Each robot needs a plate for its type, serial number, supply and load data, where a visitor to the cell can read it. That is 60 a year.

It goes on the flat outer side of the turret's near cheek. Two M4 threads, 8 deep, are ready there, one above the other and 56 mm apart. Take the point midway between them as datum. A cast ledge stands out from the cheek 48 mm below it; above and to the sides the surface is free for at least 80 mm. The text needs a clear field of about 45 × 60 mm. The plate carries no load, but gets chips, coolant mist and a wipe with a rag, and must stay legible for the robot's life.

The text field and the two threads decide the size. I make the plate 64 wide and 72 high. Between the screw heads, 7 mm across, that leaves 56 − 7 = 49 mm in height over the full width, so the 45 × 60 field fits lying down. The lower edge ends 36 mm below the middle, 12 above the ledge.

It is aluminium 5052, 1.52 mm thick: stiff enough to lie flat between two screws, and it can't rust under the mist. The outline is laser cut with corners of radius 3, then tumbled so that a rag doesn't snag, and painted as a ground for the text. The holes are 4.5 mm for M4 screws, which hold through years of wiping better than glue would.

CAD program (CadQuery, mm):

```python
"""Rating plate."""

import cadquery as cq

t = 1.52

result = (
    cq.Workplane("XY")
    .rect(64, 72)
    .extrude(t)
    .edges("|Z")
    .fillet(3)
    .faces(">Z")
    .workplane(origin=(0, 0, t))
    .pushPoints([(0, -28), (0, 28)])
    .hole(4.5)
)
```
